Two trays of a delivery robot have a raised edge. At the front it is interrupted by the column, which leaves one short straight length on each side. Design that length; 4,000 are needed a year.

- Space along the edge: 117 mm, between a moulded corner piece and the column's notch.
- The corner piece is 20.5 mm high and has a 3 mm foot under the tray floor.
- The floor is 3 mm aluminium. Its edge lies 6.3 mm in from the tray's outer face.
- Two M3 threads in the floor, 13 mm in from the outer face and 33.5 mm either side of the length's middle, are reached from below.
- A liner on the floor has a rim 9 mm high, which the edge should hide.
- Hands grip and push the edge with up to 50 N.
- Food and drink are carried, and the edge is wiped often.

The edge is the same section from end to end, so an extrusion in 6063-T6, sawn to length, suits it. The section is an L. A wall 20 mm high and 5 mm thick faces out, and a leg 19 mm wide and 3 mm thick goes under the floor, level with the corner piece's foot. The wall ends 5 mm above the liner's rim. Its top edges have 0.8 mm chamfers for the hands.

The bar is 116.4 mm long, which leaves 0.6 mm for saw and coating.

Two 3.4 mm holes are countersunk from below, so the screws lie flush under the tray. A push of 50 N outward at the top acts 17 mm above the leg. The leg levers against the floor 6 mm beyond the screws: 50 × 17 / 6 = 142 N, or 71 N a screw, which an M3 thread in 3 mm of aluminium holds easily.

The model, in CadQuery:

```python
"""Front rail."""

import cadquery as cq

CLEAR = {2: 2.4, 3: 3.4, 4: 4.5, 5: 5.5, 6: 6.6, 8: 9, 10: 11}  # ISO 273 medium
NECK_W = 88
RAIL_H, RAIL_T, RAIL_LEG, LEG_T = 20, 5, 19, 3
RAIL_SCREW = 13
TRAY_X, TRAY_R = 212, 50
NOTCH_X = NECK_W / 2 + 1


def sink(d):
    return round(2.24 * d + 0.1, 1)  # ISO 10642


RAIL_SECTION = [(0, 0), (RAIL_LEG, 0), (RAIL_LEG, LEG_T), (RAIL_T, LEG_T), (RAIL_T, RAIL_H - 0.8), (RAIL_T - 0.8, RAIL_H), (0.8, RAIL_H), (0, RAIL_H - 0.8)]
RAIL_PLAY = 0.6
RAILS = {"front": TRAY_X - TRAY_R - NOTCH_X}

kind = "front"
end = RAILS[kind] / 2 - 25

edge = (
    cq.Workplane("YZ")
    .polyline(RAIL_SECTION)
    .close()
    .extrude((RAILS[kind] - RAIL_PLAY) / 2, both=True)
    .faces("<Z")
    .workplane(origin=(0, RAIL_SCREW, 0))
    .pushPoints([(-end, 0), (end, 0)])
    .cskHole(CLEAR[3], sink(3), 90)
)

result = edge
```
